Please design the head of a hydraulic column, 300 a year. It closes the oil reservoir, guides the ram and carries the pedal's rocker.

Datum: centre of the underside, x towards the pump rod, z up.

- Column tube: 106.3 mm bore, opened to 109 mm for its last 17 mm, end at z = 46.
- Pressure tube: 47 mm, x = −21, up to z = 15.5. The 30 mm ram passes on this axis, through a 30 × 41 × 4.2 seal and a flanged bush 30 × 34 × 16 with its flange on z = 109.
- At full height the ram releases oil just above the seal; it must return to the reservoir.
- The ram's lower end carries a guide ring, 40 mm across, with 2.5 mm oil holes on a 34.5 mm circle. At full height it stops against the head at z = 16, and the holes must stay open there.
- Pump rod: 10 mm, x = 31. The rocker lands beside it at z = 55.
- Rocker pivots: 10 mm journals, x = −29, z = 81; rocker legs 59 mm apart.
- Tie bolts: M8, y = ±40.
- Brake anchor: 8 mm shoulder screw, x = −49.
- Cover: 117 mm bore, drops over the head; one M4 screw at the back, z = 50.5.
- Filler and vent: M10 × 1 breather plug, flush with z = 55.

Side force at the bush is 2.9 kN; design for oil at 3 MPa.

One piece of 6061-T6 keeps the ram's bush, seal and tube seat on one axis. It is turned, then milled and bored.

Below z = 55 it is round: a 108.9 mm spigot with an O-ring groove, and a flange that rests on the column tube. Above, a boss 58 mm wide stands between the rocker's legs with 0.5 mm on each side. The side force acts 48 mm above the deck, and 2.9 kN × 48 mm bends the boss with only about 5 MPa.

The seal groove lies at z = 19 to 23. A 4 mm cross hole at z = 27.5 catches the released oil and leads it out through the block's nose. The nose is 102 mm across, so the oil runs down a 2 mm gap to the reservoir.

The pivots' bushes sit in blind bores 10 mm deep, which stop 3.5 mm short of the ram's bore. The tie bolts' heads are sunk 24 mm, out of the rocker's way.

The part in CadQuery (millimetres):

```python
"""Upper block."""

from math import radians, tan
import cadquery as cq

RIM_LIP = 4
PLATE_T = 8
COLUMN_L = 214
RAM_X = -21
SEAT_D, SEAT_L, SEAT_LEAD = 47, 16, 1
SPIGOT_D, SPIGOT_L = 108.9, 16
SPIGOT_GROOVE_D, SPIGOT_GROOVE_W = 104.3, 4  # for O-ring 104 x 3
TIE_Y = 40
TIE_RECESS_D = 15
TIE_RECESS_L = 24
PLUG_D = 10
LOWER_H = 60
PUMP_X = 31
NOSE_D, NOSE_L, FLANGE_D, FLANGE_T = 102, 30, 116.6, 9
BOSS_D, BOSS_H, BOSS_W, BOSS_FRONT, BOSS_R = 112, 54, 58, 2, 8  # the ram's guide
GUIDE_D = 34
GUIDE_L = 14
GUIDE_T = 2
THROUGH_D = 31
SEAL_UP, SEAL_D, SEAL_W = 19, 41, 4.2  # ISO 7425-2 groove for the pressure seal
ROOF_BEVEL = 1.5  # it keeps the guide ring's holes open to the bypass at the top stop
GLAND_W = 3.4
BUSH_D, BUSH_L, BUSH_SINK, ROD_HOLE = 14, 10, 2, 10.5  # for sintered bushes 10 x 14 x 10
DRAIN_D, DRAIN_UP = 4, 27.5  # from the bypass to the reservoir
FILL_D, FILL_AT = 8, (15, -43)  # filler and vent
PIVOT_X = -29
PIVOT_Z = 305
BRAKE_T = 14
ANCHOR_X = -28
ANCHOR_D = 8
ANCHOR_L = 30
ANCHOR_FLOAT = 0.2
LEAD = 1
M8_CLEAR = 9
TAPPED = {4: (3.3, 9, 12), 5: (4.2, 12, 15), 6: (5, 13, 16), 8: (6.8, 20, 24), PLUG_D: (9, 10, 13)}  # core drill, thread depth, drill depth
DECK = NOSE_L + SPIGOT_L + FLANGE_T
UPPER_H = DECK + BOSS_H
ROD_BORE_L = BUSH_SINK + 2 * BUSH_L + GLAND_W
ANCHOR_SINK = ANCHOR_L - ANCHOR_FLOAT - BRAKE_T - GUIDE_T
LOWER_Z = RIM_LIP + PLATE_T
LOWER_TOP = LOWER_Z + LOWER_H
COLUMN_Z = LOWER_TOP - SPIGOT_L
UPPER_Z = COLUMN_Z + COLUMN_L - SPIGOT_L - NOSE_L
DECK_Z = UPPER_Z + DECK
COVER_SCREW_Z = DECK_Z - FLANGE_T / 2
TIE_BOLTS = [(0, -TIE_Y), (0, TIE_Y)]


def bore(d, depth, place):
    """Flat-bottomed holes that run down the normal of a workplane."""
    return place.circle(d / 2).extrude(-depth)


def tapped(d, place):
    core, thread, drilled = TAPPED[d]
    return bore(d, thread, place).union(bore(core, drilled, place))


def turned(outline):
    """A half section of (diameter, height) corners, revolved about z."""
    return (
        cq.Workplane("XZ")
        .polyline([(d / 2, z) for d, z in outline])
        .close()
        .revolve(360, (0, 0, 0), (0, 1, 0))
    )


def groove(d, floor_d, middle, width):
    """Corners of a groove in an outline that rises."""
    return [(d, middle - width / 2), (floor_d, middle - width / 2), (floor_d, middle + width / 2), (d, middle + width / 2)]


flange = NOSE_L + SPIGOT_L
body = turned([
    (0, 0), (NOSE_D - 2 * LEAD, 0), (NOSE_D, LEAD), (NOSE_D, NOSE_L), (SPIGOT_D - 2 * LEAD, NOSE_L),
    (SPIGOT_D, NOSE_L + LEAD), *groove(SPIGOT_D, SPIGOT_GROOVE_D, flange - SPIGOT_L / 2, SPIGOT_GROOVE_W),
    (SPIGOT_D, flange), (FLANGE_D, flange), (FLANGE_D, DECK), (0, DECK),
])
deck = cq.Workplane("XY", origin=(0, 0, DECK))
boss = (
    deck.center(BOSS_FRONT - BOSS_D / 2, 0)
    .rect(BOSS_D, BOSS_W)
    .extrude(BOSS_H)
    .edges("|Z and >X")
    .fillet(BOSS_R)
    .intersect(deck.circle(BOSS_D / 2).extrude(BOSS_H))
)

# ram: tube seat, pressure seal, bypass and guide
guide_z = UPPER_H - GUIDE_L - GLAND_W
ram = turned([
    # a 30 degree lead-in for the pressure tube's O-ring
    (0, 0), (SEAT_D + 2 * SEAT_LEAD, 0), (SEAT_D, SEAT_LEAD / tan(radians(30))), (SEAT_D, SEAT_L),
    (THROUGH_D + 2 * ROOF_BEVEL, SEAT_L), (THROUGH_D, SEAT_L + ROOF_BEVEL),
    *groove(THROUGH_D, SEAL_D, SEAL_UP + SEAL_W / 2, SEAL_W),
    (THROUGH_D, guide_z), (GUIDE_D, guide_z), (GUIDE_D, UPPER_H - GUIDE_T),
    (GUIDE_D + 2 * GUIDE_T, UPPER_H), (0, UPPER_H),
]).translate((RAM_X, 0, 0))
drain = bore(DRAIN_D, NOSE_D / 2 + RAM_X, cq.Workplane("ZY", origin=(-NOSE_D / 2, 0, DRAIN_UP)))

# piston rod
rod = turned([
    (0, 0), (ROD_HOLE, 0), (ROD_HOLE, DECK - ROD_BORE_L), (BUSH_D, DECK - ROD_BORE_L),
    (BUSH_D, DECK - LEAD), (BUSH_D + 2 * LEAD, DECK), (0, DECK),
]).translate((PUMP_X, 0, 0))

block = body.union(boss).cut(ram).cut(drain).cut(rod)

# pivots, tie bolts, filler and screws
for plane, y in (("XZ", -BOSS_W / 2), ("ZX", BOSS_W / 2)):
    block = block.cut(bore(BUSH_D, BUSH_L, cq.Workplane(plane, origin=(PIVOT_X, y, PIVOT_Z - UPPER_Z))))
for x, y in TIE_BOLTS:
    tie = cq.Workplane("XY", origin=(x, y, DECK))
    block = block.cut(bore(M8_CLEAR, DECK, tie)).cut(bore(TIE_RECESS_D, TIE_RECESS_L, tie))
filler = cq.Workplane("XY", origin=(*FILL_AT, DECK))
block = block.cut(bore(FILL_D, DECK, filler)).cut(tapped(PLUG_D, filler))
anchor = cq.Workplane("XY", origin=(RAM_X + ANCHOR_X, 0, UPPER_H))
block = block.cut(bore(ANCHOR_D, ANCHOR_SINK, anchor))
block = block.cut(tapped(6, anchor.workplane(offset=-ANCHOR_SINK)))
block = block.cut(tapped(4, cq.Workplane("ZY", origin=(-FLANGE_D / 2, 0, COVER_SCREW_Z - UPPER_Z))))

result = block
```
